Insulating core of a 63 A, 600 V four-pole socket. 3,000 a year.

Datum: the socket's axis and mouth; angles from the plug's keyway, seen from behind.
- Plug pins on a 36.5 circle: earth 10 in diameter at -30 degrees, phases 8 at 60, 150 and 240.
- The plug's collar needs the ring from 60 to 70.5 in diameter left free.
- Contacts are tubes loaded from behind: phases 11 in diameter, mouths 38.1 behind the socket's mouth; earth 13, with its mouth 8 nearer, so that it makes first. A separate cap closes them in. Unplugging drags each forward with up to 50 N.
- Housing bosses, 73.3 behind the mouth, are tapped M5 at (36, 35.5) and (-36, -35.5).
- A sliding plate with a 60.3 wide hole lies 0.3 in front of the boss faces and must be kept from lifting off.

BMC stands the heat of 63 A contacts and resists tracking, and a compression mould suits 3,000 a year.

The body is 59 mm in diameter and 73.3 mm long, so its face is flush with the mouth and the plug's collar passes round it. A 5 mm flange with two ears sits on the bosses, and its rim also keeps the sliding plate down.

Each contact drops into a stepped bore. The wide part takes the tube; the narrow part passes only the pin, with at least 0.9 mm to spare. The ledge between them holds the tube's mouth when the plug is pulled: 50 N on about 20 mm² is 2.5 MPa. The earth ledge is 8 mm nearer the face.

A solid block would cure slowly and sink, so four 10 mm cores and one of 14 mm reach to within 4 mm of the face. The thinnest wall left is 2.5 mm, beside the earth contact. The bores taper by about half a degree.

The model, in build123d:

```python
"""Insert. z = 0 is the plane of the boss faces, 73.3 behind the socket's mouth; z points away from the mouth and x toward the keyway.
MOUTH_Z, SLIDER_Z and INSERT_SEAT alone are counted from a plane 128 behind the mouth."""

from math import acos, atan2, cos, degrees, radians, sin
from build123d import *

PLATE = 2
INSERT_D = 59
CONTACT_CIRCLE = 36.5
EARTH_ANGLE = -30
MOUTH_Z = -128
INSERT_FLANGE = 5
INSERT_SCREWS = [Vector(36, 35.5), Vector(-36, -35.5)]
PHASE, EARTH = (8, 30, 15, 15, 13), (10, 38, 22, 11, 10)  # pin, depth of the sleeve; length, diameter and flats of the tail: earth makes first
SLEEVE_WALL = 1.5
SLEEVE_FLOOR = 10
SLIDER_Z = -57


def polar(r, angle):
    return Vector(r * cos(radians(angle)), r * sin(radians(angle)))


INSERT_SEAT = SLIDER_Z + PLATE + 0.3
INSERT_L = INSERT_SEAT - MOUTH_Z
EARTH_AT, *CONTACTS = [polar(CONTACT_CIRCLE / 2, EARTH_ANGLE + a) for a in (0, 90, 180, 270)]  # IEC 60309: earth, L1, L2, L3 run clockwise on the socket's face
SLEEVES = [(EARTH_AT, EARTH)] + [(at, PHASE) for at in CONTACTS]
CUT = Mode.SUBTRACT


def disc(at, d):
    return Face(Wire.make_circle(d / 2, Plane(Vector(at))))


def pad(face, z0, z1, draft=0, mode=Mode.ADD):
    """Extrudes a face from z0 to z1, narrowing by the draft."""
    face = face.moved(Pos(0, 0, z0))
    return extrude(face if z1 > z0 else -face, abs(z1 - z0), taper=draft, mode=mode)


def cored(places, d, mouth, end, draft=0.6):
    """Holes that a mould's pins form: d across at the mouth."""
    for place in places:
        pad(disc(place, d), mouth, end, draft, CUT)


def insert_flange():
    hub, ear = INSERT_D / 2 + 2.5, 6.3
    with BuildSketch() as s:
        with BuildLine():
            for at in INSERT_SCREWS:
                way, spread = degrees(atan2(at.Y, at.X)), degrees(acos((hub - ear) / at.length))
                CenterArc(at, ear, way - spread, 2 * spread)
                CenterArc((0, 0), hub, way + spread, 180 - 2 * spread)
                for angle in (way - spread, way + spread):
                    Line(polar(hub, angle), at + polar(ear, angle))
        make_face()
    pad(s.face(), 0, INSERT_FLANGE, 1)
    cored(INSERT_SCREWS, 5.6, INSERT_FLANGE, 0)


with BuildPart() as p:  # its flange also keeps the sliding plate from lifting off
    pad(disc((0, 0), INSERT_D), 0, -INSERT_L, 0.5)
    insert_flange()
    for at, (pin, depth, *_) in SLEEVES:
        ledge = INSERT_FLANGE - depth - SLEEVE_FLOOR - 0.2
        cored([at], pin + 2 * SLEEVE_WALL + 1.5, INSERT_FLANGE, ledge, 0.5)
        cored([at], pin + 1.6, ledge, -INSERT_L, 0.5)
        cored([at.rotate(Axis.Z, 45) * 1.1], 10, INSERT_FLANGE, 4 - INSERT_L, 0.5)
    cored([(0, 0)], 14, INSERT_FLANGE, 4 - INSERT_L, 0.5)

result = p.part
```
